This is the chest and abdomen of a 200 mm poseable robot figure, armoured in look and broad in the chest. Heights are from its underside, on the centre line. The pelvis top lies 1.3 mm below, with a 9.4 mm bore, 5 mm deep, in which the torso turns under 53 N from an M3 x 16 screw. The head turns and tilts 15 degrees on an 11 mm ball at height 58; its lowest point is 6.7 mm below the ball's centre. Each arm hangs on an 11 mm ball with a 7 mm stem, centred 22.7 mm out at height 38.5, and the arm's block begins 28.7 mm out. A standard cap, 13 mm wide and 18.5 mm long, closes each shoulder ball from the rear; its 2.9 x 13 tapping screw sits 9.5 mm inboard of the ball and pulls with 90 N. The whole figure may weigh 200 g. Make 100 a year.

The torso carries a ball stem, a pilot and two sockets on one hollow body. PA12 powder printing makes that in one piece without supports. It is built face down, so that neck and waist pilot lie along the layers.

The sides stop 27.7 mm out, 1 mm short of the arm blocks, which puts each ball 5 mm inside the chest. A solid block behind the skin holds the front cup, and a rib takes the cap's screw and heel. The mouth is a slot shifted to the rear: the ball enters 1.3 mm behind its place and moves forward into the cup.

The neck ball stands on a 7 mm stem with a 10 mm collar at its root. Below, a 14 mm ring fills the waist gap round a 9 mm pilot, which has a 4 mm hole for an M3 insert.

The skin is 1.5 mm thick, and powder leaves through the cap windows. The chest plate stands 10 mm proud, with a hexagon 8 mm deep.

The model, in CadQuery:

```python
"""Torso. Chest and abdomen, with the waist pilot, the shoulder sockets and the neck."""

import math
import cadquery as cq

WALL = 1.5
GAP, LEAD = 0.4, 0.4  # between free faces; lead-in on holes, slots, forks and pilots
INSERT_D = 4
TAPPING_L = 13
TAPPING_PILOT = 2.3
WASHER_T = 0.5
DISC_H = 0.55
TIP_ROOM = 1
# How far each joint's screw squeezes the two disc springs under its head; after each, the force in N and the holding torque in N mm at a friction of 0.25
SQUEEZE = {
    "ankle": 0.35,  # 100, 155
    "knee": 0.35,  # 100, 155
    "hip": 0.3,  # 90, 165
    "waist": 0.15,  # 53, 95
    "shoulder": 0.3,  # 90, 105
    "arm": 0.15,  # 53, 65
    "elbow": 0.15,  # 53, 65
    "neck": 0.1,  # 38, 45
    "wrist": 0.1,  # 38, 45
}
RING_W = 1.5
SWIVEL_RING_R, PILOT_D, PILOT_L, HUB_L = 7, 9, 4.6, 6
BALL_D = 11
STEM_D = 7
STEM_R = 0.6
CUP_Y, CUP_END, CUP_LIP = 3, 6, 3  # a cup's rim and floor, and its lip on the stem's side, from the ball's centre
BALL_SUNK, ENTRY_D, ENTRY_SHIFT = 5, 11.5, 1.3  # with the cap off, the ball goes in this far behind its place
CAP_W = 13
CAP_END = 15.5
CAP_SCREW_Z = 9.5
CAP_SEAT = 6.2
HEEL_H = 0.8
CAP_RIB_W = 6.5
CAP_RIB_FRONT = -9
WAIST_GAP, WAIST_W, BELLY_H, TORSO_D = 1.3, 36.5, 21.5, 24
CHEST_W, CHEST_H, STEP_W, STEP_D = 48.5, 27, 55.4, 18
PLATE_H, PLATE_BEVEL, HEX_AF, HEX_DEPTH = 10, 2.3, 13, 8
WINDOW_W, WINDOW_Z, WINDOW_H, STRUT_W = 4, 3.5, 15, 4
BELLY_PLATE_LOW, BELLY_PLATE_HIGH, BELLY_PLATE_H, BELLY_BEVEL, BELLY_TUCK = 15, 25.5, 7, 5.3, 10
SHOULDER_Z = 38.5
NECK_D, NECK_H, NECK_L, NECK_ROOT = 10, 3, 9.5, 4
SIDES = {"right": -1, "left": 1}
TORSO_H = BELLY_H + CHEST_H
SHOULDER_X = STEP_W / 2 - BALL_SUNK
STACK = WASHER_T + 2 * DISC_H - max(SQUEEZE.values())
HUB_R = (PILOT_D + GAP) / 2 + WALL
REARWARD = (True, False, False)


def mirrored(half):
    """The points of one half and their mirror images."""
    return half + [(-u, v) for u, v in reversed(half) if u]


def turned(points):
    """A solid about z from points (radius, height)."""
    return cq.Workplane("XZ").polyline(points).close().revolve(360, (0, 0, 0), (0, 1, 0))


def ribbed_boss(r, length, reach):
    """A boss down from z = 0, tied to the skin by four ribs."""
    return (
        cq.Workplane("XY").circle(r).extrude(-length)
        .union(cq.Workplane("XY").rect(2 * reach, WALL).extrude(-length))
        .union(cq.Workplane("XY").rect(WALL, 2 * reach).extrude(-length))
    )


def pilot(gap):
    """On the face z = 0 of a swivel: the friction ring, as high as the gap, and the pilot inside it."""
    r, inner, end = PILOT_D / 2, SWIVEL_RING_R - RING_W, gap + PILOT_L
    return turned([(0, 0), (SWIVEL_RING_R, 0), (SWIVEL_RING_R, gap), (inner, gap), (inner - GAP, gap - GAP), (r, gap - GAP), (r, end - LEAD), (r - LEAD, end), (0, end)])


def pilot_bore(gap):
    """The insert's hole through the pilot and the hub under it, open behind for powder and melt."""
    r, end, floor = INSERT_D / 2, gap + PILOT_L, -HUB_L - TIP_ROOM
    return turned([(0, end), (r + LEAD, end), (r, end - LEAD), (r, floor), (0, floor)])


def ball_stud(stem_d, length):
    """A ball about the origin, and its stem down to a rounded root at that length."""
    r, ball_r = stem_d / 2, BALL_D / 2
    # centre of the fillet between ball and stem
    x = r + STEM_R
    z = -math.sqrt((ball_r + STEM_R) ** 2 - x**2)
    k = ball_r / (ball_r + STEM_R)
    return (
        cq.Workplane("XZ")
        .moveTo(0, ball_r)
        .threePointArc((ball_r, 0), (k * x, k * z))
        .tangentArcPoint((r, z), relative=False)
        .lineTo(r, STEM_R - length)
        .tangentArcPoint((r + STEM_R, -length), relative=False)
        .lineTo(0, -length)
        .close()
        .revolve(360, (0, 0, 0), (0, 1, 0))
    )


def cup():
    """The cone along z that touches a ball about the origin."""
    apex = BALL_D / math.sqrt(2)
    return turned([(0, CUP_Y), (apex - CUP_Y, CUP_Y), (apex - CUP_END, CUP_END), (0, CUP_END)])


def socket_boss():
    """What a hollow link keeps solid about a ball: a block for the front cup, and a rib for the cap's screw and heel."""
    top, front = BALL_D / 2 + GAP, (0, CAP_RIB_FRONT, -BALL_SUNK)
    block = cq.Workplane("XY", origin=front).box(CAP_W, -CUP_Y - CAP_RIB_FRONT, BALL_SUNK + top + WALL, centered=REARWARD)
    rib = cq.Workplane("XY", origin=front).box(CAP_RIB_W, CUP_Y - HEEL_H - CAP_RIB_FRONT, BALL_SUNK + CAP_END + GAP, centered=REARWARD)
    return block.union(rib)


def ball_socket(mouth, flare=LEAD):
    """About the ball's centre: the front cup, the ball's way in from -z, and the cap's window to the rear."""
    room, floor = BALL_D / 2 + GAP, -CUP_LIP - GAP
    middle = cq.Workplane("XY", origin=(0, -CUP_Y, floor)).box(2 * room, 2 * CUP_Y, room - floor, centered=REARWARD)
    cap_window = cq.Workplane("XY", origin=(0, CUP_Y - HEEL_H, floor)).box(CAP_W + 2 * GAP, TORSO_D, CAP_END + GAP - floor, centered=REARWARD)
    wide = ENTRY_D + 2 * (flare + LEAD)
    entry = (
        cq.Workplane("XY", origin=(0, ENTRY_SHIFT / 2, -CUP_LIP))
        .slot2D(ENTRY_SHIFT + ENTRY_D, ENTRY_D, 90)
        .workplane(offset=flare - mouth + CUP_LIP)
        .slot2D(ENTRY_SHIFT + ENTRY_D, ENTRY_D, 90)
        .workplane(offset=-LEAD - flare)
        .slot2D(ENTRY_SHIFT + wide, wide, 90)
        .loft(ruled=True)
    )
    r, top, end = TAPPING_PILOT / 2, CUP_Y - HEEL_H, CAP_SEAT + STACK - TAPPING_L - TIP_ROOM
    screw_hole = (
        turned([(0, top), (r + LEAD, top), (r, top - LEAD), (r, end), (0, end)])
        .rotate((0, 0, 0), (1, 0, 0), -90)
        .translate((0, 0, CAP_SCREW_Z))
    )
    front_cup = cup().rotate((0, 0, 0), (1, 0, 0), 90)
    return middle.union(front_cup).union(cap_window).union(entry).union(screw_hole)


def window_x(z):
    """The inner edge of an abdomen window at that height."""
    return WAIST_W / 2 - STRUT_W - WINDOW_W + (CHEST_W - WAIST_W) / 2 * z / BELLY_H


def belly_width(z):
    """The width of the abdomen's raised middle at that height."""
    return BELLY_PLATE_LOW + (BELLY_PLATE_HIGH - BELLY_PLATE_LOW) * z / (BELLY_H + PLATE_BEVEL)


front, chest_z, high = -TORSO_D / 2, BELLY_H + CHEST_H / 2, WINDOW_Z + WINDOW_H
window = [(window_x(WINDOW_Z), WINDOW_Z), (window_x(WINDOW_Z) + WINDOW_W, WINDOW_Z), (window_x(high) + WINDOW_W, high), (window_x(high), high)]
plate_centre = (0, front - PLATE_H, chest_z)


def chest_plate(back, wall):
    """The bevelled chest plate, set back and in from its faces."""
    w, h = CHEST_W - 2 * wall, CHEST_H - 2 * wall
    return (
        cq.Workplane("XZ", origin=plate_centre)
        .workplane(offset=-PLATE_H - back)
        .rect(w, h)
        .workplane(offset=PLATE_H)
        .rect(w - 2 * PLATE_BEVEL, h - 2 * PLATE_BEVEL)
        .loft(ruled=True)
    )


def hexagon(af, depth):
    """A hexagonal prism into the chest plate, with a corner at the top."""
    return cq.Workplane("XZ", origin=plate_centre).polygon(6, af, circumscribed=True).extrude(-depth)


def belly_plate(z_low, z_high, wall, back):
    """The raised middle of the abdomen between two heights, from y = back forward."""
    low, top = [
        mirrored([(half, back), (half, front + wall - BELLY_PLATE_H / 2), (half - BELLY_BEVEL, front + wall - BELLY_PLATE_H)])
        for half in (belly_width(z_low) / 2 - wall, belly_width(z_high) / 2 - wall)
    ]
    return (
        cq.Workplane("XY", origin=(0, 0, z_low))
        .polyline(low).close()
        .workplane(offset=z_high - z_low)
        .polyline(top).close()
        .loft(ruled=True)
    )


def at_shoulder(body, s):
    """The body moved from the origin to the shoulder on that side, with -z outward."""
    return body.rotate((0, 0, 0), (0, 1, 0), -90 * s).translate((s * SHOULDER_X, 0, SHOULDER_Z))


def at_waist(body):
    """The body turned over, with z down from the waist."""
    return body.rotate((0, 0, 0), (1, 0, 0), 180)


# the back is plain
torso = (
    cq.Workplane("XZ")
    .polyline(mirrored([(CHEST_W / 2, TORSO_H), (CHEST_W / 2, BELLY_H), (WAIST_W / 2, 0)])).close()
    .polyline(window).close()
    .polyline([(-x, z) for x, z in window]).close()
    .extrude(TORSO_D / 2, both=True)
)
torso = torso.union(cq.Workplane("XY", origin=(0, 0, chest_z)).box(STEP_W, STEP_D, CHEST_H))
# chest plate with its hexagon
torso = torso.union(chest_plate(0, 0)).cut(hexagon(HEX_AF, HEX_DEPTH))
# raised middle of the abdomen, tucked in below
torso = torso.union(belly_plate(0, BELLY_H + PLATE_BEVEL, 0, front))
torso = torso.cut(
    cq.Workplane("YZ")
    .polyline([(front, 0), (front - BELLY_PLATE_H, BELLY_TUCK), (front - BELLY_PLATE_H, 0)]).close()
    .extrude(BELLY_PLATE_HIGH / 2, both=True)
)

# the room inside
room = (
    cq.Workplane("XZ")
    .polyline(mirrored([(CHEST_W / 2, TORSO_H), (CHEST_W / 2, BELLY_H), (window_x(BELLY_H), BELLY_H), (window_x(0), 0)])).close()
    .offset2D(-WALL, "intersection")
    .extrude(TORSO_D / 2 - WALL, both=True)
)
room = room.union(chest_plate(WALL, WALL))
room = room.union(belly_plate(BELLY_TUCK + WALL, BELLY_H + PLATE_BEVEL + WALL, WALL, 0))
room = room.cut(hexagon(HEX_AF + 2 * WALL, HEX_DEPTH + WALL))
room = room.cut(at_waist(ribbed_boss(HUB_R, HUB_L, TORSO_D)))
room = room.cut(ribbed_boss(NECK_D / 2, NECK_ROOT, TORSO_D / 2).translate((0, 0, TORSO_H)))
for s in SIDES.values():
    room = room.cut(at_shoulder(socket_boss(), s))
torso = torso.cut(room)

# joints
torso = torso.union(at_waist(pilot(WAIST_GAP))).cut(at_waist(pilot_bore(WAIST_GAP)))
torso = torso.union(cq.Workplane("XY", origin=(0, 0, TORSO_H)).circle(NECK_D / 2).extrude(NECK_H))
torso = torso.union(ball_stud(STEM_D, NECK_L - NECK_H).translate((0, 0, TORSO_H + NECK_L)))
for s in SIDES.values():
    torso = torso.cut(at_shoulder(ball_socket(BALL_SUNK), s))

result = torso
```
